A ten-port valve stands on a machine's rear wall, and its body must align the moving parts, bear about 470 N of spring force and drain any leak outside the case. Outward from the wall's face come a 26 x 8 mm bearing at 6 to 14 mm, supported by its outer ring only (inside diameter 15.6 mm), disc springs to 20.6 mm, a 34 mm carrier and rotor to 29.6 mm, and a stator with a 37.9 mm spigot to 33.6 mm and a 68 mm flange beyond. Wall and stator each have three M4 clearance holes on a 29.5 mm radius at 60, 180 and 290 degrees, with 243 degrees pointing down; the wall is 1.5 mm thick with a 24 mm hole, through which an 18 mm drive disc reaches 3 mm out and must stay captive yet free to shift 0.9 mm; 500 a year.

Bearing, rotor and stator must share one axis, so I turn the body from aluminium bar and anodise it against buffer.

A 23.6 mm pilot, 5 mm long, locates it in the wall. Its 19.8 mm bore gives the drive disc 0.9 mm all round. The bore ends at a web with a 16.5 mm hole, which the 18 mm disc cannot pass. The web's other side is the bearing's shoulder, and the hole is wide enough to leave the inner ring free.

The 27.6 mm from that shoulder to the rim sets how far the springs are squeezed. The main bore is 38 mm: it fits the stator's spigot and clears the rotor by 2 mm.

Both ends have three M4 threads, 9 mm deep.

A 3 mm weep hole leaves the bottom of the main bore just beyond the bearing. The bore lies 6 mm lower than the bearing's seat there, so a leak drains before reaching it.

The part in FreeCAD (millimetres):

```python
"""Valve housing."""

import FreeCAD as App
import Part
from FreeCAD import Vector

PITCH = {2: 0.4, 3: 0.5, 4: 0.7, 6: 1}
EDGE = 0.5
SHAFT_HOLE = 24
DISC = 18
PILOT, PILOT_LONG, SHROUD, SHROUD_DEEP, WEB_HOLE = SHAFT_HOLE - 0.4, 5, DISC + 1.8, 3.5, 16.5
ONE_WAY, SCREW_DEEP = (60, 180, 290), 9  # angles of the screws
PUMP_TURN = 27
BEARING_OD = 26
BEARING_WIDE = 8
VALVE = 68
VALVE_BORE = 38
SEAT_AT = 6
VALVE_SCREW_R = 29.5
ROTOR_THICK = 5
CARRIER_THICK = 4
SPIGOT = 4
SPRINGS = 6
SPRING_FITTED = 1.1
SPRING_AT = SEAT_AT + BEARING_WIDE
CARRIER_AT = SPRING_AT + SPRINGS * SPRING_FITTED
SEAL_AT = CARRIER_AT + CARRIER_THICK + ROTOR_THICK
WEEP = 3
WEEP_AT = SPRING_AT + WEEP / 2 + 0.3
ORIGIN, X, Z = Vector(0, 0, 0), Vector(1, 0, 0), Vector(0, 0, 1)


def one_way(radius):
    return [App.Rotation(Z, angle).multVec(Vector(radius, 0, 0)) for angle in ONE_WAY]


VALVE_SCREWS = one_way(VALVE_SCREW_R)


def tapped(size, depth):
    """A blind thread, drilled three pitches deeper."""
    thread = Part.makeCylinder(size / 2, depth)
    drill = Part.makeCylinder((size - PITCH[size]) / 2, depth + 3 * PITCH[size])
    return thread.fuse(drill)


def turned(*points):
    """A round part from the (radius, z) corners of its section."""
    corners = [Vector(radius, 0, z) for radius, z in points]
    section = Part.Face(Part.makePolygon(corners + corners[:1]))
    return section.revolve(ORIGIN, Z, 360)


# Stands in a hole of the rear wall on a pilot, is screwed from inside, and keeps a drive disc captive.
top = SEAL_AT + SPIGOT
housing = turned(
    (SHROUD / 2, -PILOT_LONG),
    (PILOT / 2 - EDGE, -PILOT_LONG),
    (PILOT / 2, -PILOT_LONG + EDGE),
    (PILOT / 2, 0),
    (VALVE / 2 - EDGE, 0),
    (VALVE / 2, EDGE),
    (VALVE / 2, top - EDGE),
    (VALVE / 2 - EDGE, top),
    (VALVE_BORE / 2 + EDGE, top),
    (VALVE_BORE / 2, top - EDGE),
    (VALVE_BORE / 2, SPRING_AT),
    (BEARING_OD / 2, SPRING_AT),
    (BEARING_OD / 2, SEAT_AT),  # the springs hold the bearing on its shoulder
    (WEB_HOLE / 2, SEAT_AT),
    (WEB_HOLE / 2, SHROUD_DEEP),
    (SHROUD / 2, SHROUD_DEEP),
)

screw = tapped(4, SCREW_DEEP)
flipped = screw.rotated(ORIGIN, X, 180)
for p in VALVE_SCREWS:
    housing = housing.cut(screw.translated(p))
    housing = housing.cut(flipped.translated(p + Vector(0, 0, top)))

# a leak drains here, outside the case
weep = Part.makeCylinder(WEEP / 2, VALVE - VALVE_BORE + WEEP, Vector((VALVE_BORE - WEEP) / 2, 0, WEEP_AT), X)
housing = housing.cut(weep.rotated(ORIGIN, Z, -90 - PUMP_TURN))

result = housing
Part.show(result)
```
